- The face to which a robot's gripper is screwed.
- Datum: tool face and its axis.
- Tool side, fixed by existing grippers: eleven M10 threads and a 10 H7 dowel hole, 30° apart on a 125 circle, round a 63 H7 centring bore.
- Robot side: a reducer's output, 150 across, with a 50 mm pilot 4 high. It has nine M8 threads on a 90 circle and three 10 mm dowel holes on a 124 circle.
- Nothing may stand proud of the tool face.
- Behind the rim: a housing 210 across with an engraved zero line. Its front is 75 behind the tool face.
- Load: 210 kg, centred 0.3 m out; 1,950 N m peak about the axis.
- Grippers are changed often.
- 100 a year.

Two screw patterns have to share one disc, and the M10 threads wear with every gripper change. So it is turned from tempered 42CrMo4 bar, 200 across and 26 thick, and blackened. The M10 holes are tapped right through.

The 63 bore is 8 deep, and behind it a 50 bore fits the reducer's pilot. Nine M8 screws pass from the front with countersunk heads, which keeps the tool face flat.

Peak torque goes through three 10 mm pins at the back: 1,950 / 0.062 / 3 = 10.5 kN each. Their circle nearly coincides with the M10 one, so they are turned by 15° and sit midway between the threads. Both patterns are drilled in one jig.

The 200 rim comes close to the housing's 210 in size, but stands 75 - 26 = 49 ahead of it. At zero an engraved line on the rim is in line with the housing's mark, and a straightedge along the axis carries the one to the other. The rim also has a shallow groove, 4 wide.

The part in FreeCAD (millimetres):

```python
"""Tool flange."""

import math
import FreeCAD as App
import Part
from FreeCAD import Vector

X = Vector(1, 0, 0)
Z = Vector(0, 0, 1)
CLEAR = {8: 9}
SINK = {8: 4.5}  # for ISO 10642 heads
LEAD_IN = 0.5
ZERO_MARK = (2, 1)


def spaced(count, first=0):
    return [first + 360 * k / count for k in range(count)]


def around(radius, angles, height=0):
    return [Vector(radius * math.cos(math.radians(a)), radius * math.sin(math.radians(a)), height) for a in angles]


A6_PILOT = 50
A6_CARRIER = (45, spaced(9))
A6_DOWELS = (62, [-a for a in spaced(3, 15)])  # angles run clockwise seen from above

TOOL_RING, TOOL_PILOT = (62.5, spaced(12)[1:]), 63
TOOL_START = -26
TOOL_RADIUS = 100
TOOL_MARK = [Vector(TOOL_RADIUS, 0, z) for z in (-24, -14)]


def half_section(points):
    """(radius, z) points as a face to revolve about z."""
    corners = [Vector(r, 0, z) for r, z in points]
    return Part.Face(Part.makePolygon(corners + corners[:1]))


def spun(points):
    return half_section(points).revolve(Vector(0, 0, 0), Z, 360)


def drilled(spots, d, depth, sink):
    r = d / 2
    tool = spun([(0, 0), (r + sink, 0), (r, -sink), (r, -depth), (0, -depth - 0.3 * d)])
    return [tool.translated(p) for p in spots]


def tapped(spots, d, depth):
    return [Part.makeCylinder(d / 2, depth, p, -Z) for p in spots]


def reamed(spots, out, d, depth):
    r = d / 2
    drill = d - 0.2
    tool = spun([
        (0, 0), (r + LEAD_IN, 0), (r, -LEAD_IN), (r, -depth),
        (drill / 2, -depth), (drill / 2, -depth - 1), (0, -depth - 1 - 0.3 * drill),
    ])
    turn = App.Rotation(Z, out)
    return [tool.transformed(App.Placement(p, turn).toMatrix()) for p in spots]


def zero_mark(ends, out):
    """An engraved line."""
    width, depth = ZERO_MARK
    start, end = ends
    side = Vector(0, width / 2, 0)
    tip = Vector(0, 0, width / 2)
    wire = Part.Wire([
        Part.LineSegment(start + side, end + side).toShape(),
        Part.Arc(end + side, end + tip, end - side).toShape(),
        Part.LineSegment(end - side, start - side).toShape(),
        Part.Arc(start - side, start - tip, start + side).toShape(),
    ])
    return Part.Face(wire).extrude(out * -depth)


outside = [
    (TOOL_RADIUS - LEAD_IN, TOOL_START), (TOOL_RADIUS, TOOL_START + LEAD_IN),
    (TOOL_RADIUS, -12), (96, -12), (96, -8), (TOOL_RADIUS, -8),
    (TOOL_RADIUS, -LEAD_IN), (TOOL_RADIUS - LEAD_IN, 0),
]
inside = [
    (A6_PILOT / 2 + LEAD_IN, TOOL_START), (A6_PILOT / 2, TOOL_START + LEAD_IN),
    (A6_PILOT / 2, -8 - LEAD_IN), (A6_PILOT / 2 + LEAD_IN, -8),
    (TOOL_PILOT / 2, -8), (TOOL_PILOT / 2, -LEAD_IN), (TOOL_PILOT / 2 + LEAD_IN, 0),
]
flange = spun(outside + inside[::-1])

cuts = tapped(around(*TOOL_RING), 10, 30)
cuts += reamed([Vector(TOOL_RING[0], 0, 0)], Z, 10, 10)
cuts += drilled(around(*A6_CARRIER), CLEAR[8], 27, SINK[8])
cuts += reamed(around(*A6_DOWELS, TOOL_START), -Z, 10, 11)
cuts.append(zero_mark(TOOL_MARK, X))

result = flange.cut(cuts)
Part.show(result)
```
